It carries and turns one fin of an underwater vehicle. Datum: the cartridge's seat on the hull; outward is positive.
- Bushes for a 12 mm rod: +2.5 to −13, and −47 to −62.5. Outside the outer bush is a pocket 21 across, up to +6.
- Two rod seals at −20 and −28, 11.2 inside when free.
- A gear sector with an 8 mm square hole and a set screw, from −63 to −73, drives it.
- The fin's hub has a 12 bore from +20 to +52 and a 5 mm cross bolt at +36.
- Worst load: 270 N across the fin at +107, with 10.5 N m of torque.
- Sea outside at 3.1 MPa, air inside. The sea pushes the rod in; it must not come out either.
- It goes in from outside, through the seals. 20 a year.

Bending sets the strength. Just inside the outer bush's flange the moment is 270 × 104.5 = 28 N m, about 170 MPa on 12 mm. The cross bolt's hole weakens the rod, but less than half of the moment is left there, which gives about the same stress. Annealed 316 would be marginal, so the bar is cold drawn and yields at 380. It is turned, then ground 0.04 under size for bushes and seals.

The sea pushes in with π × 6² × 3.1 = 350 N. A collar 16 across bears that on the outer bush. An E-clip groove behind the sector keeps the rod from coming out, even if the set screw loosens.

The inner end is milled to a 7.88 square, 10 long. Torque shears it with about 105 MPa. Its corners are turned to 10.5, so they pass the 11.2 seals without cutting them, and a 2 mm ramp then opens the seals to full size.

CAD program (FreeCAD, mm):

```python
"""Fin rod. Of cold-drawn bar, which yields at 380 MPa; a plane at full lift and top speed bends it with 170."""

import FreeCAD as App
import Part
from FreeCAD import Vector

CARTRIDGE_FLANGE = 6
BUSH_FLANGE = 1.5
BUSH_SEAT = 1
ROD_R, ROD_END, ROD_TIP, COLLAR_R, BLADE_BOLT_Z, BLADE_BOLT_D = 6, -73, 50, 8, 36, 5
ROD_SQUARE, ROD_NECK_R, ROD_RAMP = 8, 5.25, 2  # the square drives the sector; its corners pass the seals without touching, and a ramp of 20 degrees opens them
SQUARE_PLAY = 0.06  # a side, off the rod; the sector's set screw takes it up
ROD_STUB, RETAINER = 3, (6, 12, 0.7, 5.3)  # E-clip DIN 6799 behind the sector, which keeps the rod in the hull: groove, outside, thickness, gap
SECTOR_THICK = 10


def turn(profile):
    """Revolves a profile of (place along the axis, radius)."""
    points = [Vector(r, 0, z) for z, r in profile]
    face = Part.Face(Part.makePolygon(points + points[:1]))
    return face.revolve(Vector(0, 0, 0), Vector(0, 0, 1), 360)


ROD_TURNED, COLLAR_Z = ROD_R - 0.02, BUSH_SEAT + BUSH_FLANGE
SQUARE_TO, ROD_FOOT, STUB_R, RETAINER_Z = ROD_END + SECTOR_THICK, ROD_END - ROD_STUB, ROD_SQUARE / 2 - 0.1, ROD_END - RETAINER[2] - 0.05
FIN_ROD = [(ROD_FOOT, 0), (ROD_FOOT, STUB_R - 0.5), (ROD_FOOT + 0.5, STUB_R), (RETAINER_Z, STUB_R), (RETAINER_Z, RETAINER[0] / 2), (ROD_END, RETAINER[0] / 2), (ROD_END, STUB_R),
           (ROD_END + 1.3, ROD_NECK_R), (SQUARE_TO, ROD_NECK_R), (SQUARE_TO + ROD_RAMP, ROD_TURNED), (COLLAR_Z, ROD_TURNED), (COLLAR_Z, COLLAR_R),
           (CARTRIDGE_FLANGE, COLLAR_R), (CARTRIDGE_FLANGE, ROD_TURNED), (ROD_TIP - 1, ROD_TURNED), (ROD_TIP, ROD_R - 1), (ROD_TIP, 0)]
ROD_FLAT = ROD_SQUARE / 2 - SQUARE_PLAY
ROD_HOLE = Part.makeCylinder(BLADE_BOLT_D / 2, 2 * ROD_R + 2, Vector(0, ROD_R + 1, BLADE_BOLT_Z), Vector(0, -1, 0))

rod = turn(FIN_ROD)
square = Part.makeBox(2 * ROD_FLAT, 2 * ROD_FLAT, SECTOR_THICK, Vector(-ROD_FLAT, -ROD_FLAT, ROD_END))
around = Part.makeCylinder(COLLAR_R, SECTOR_THICK, Vector(0, 0, ROD_END)).cut(square)
rod = rod.cut(around).cut(ROD_HOLE)

result = rod
Part.show(result)
```
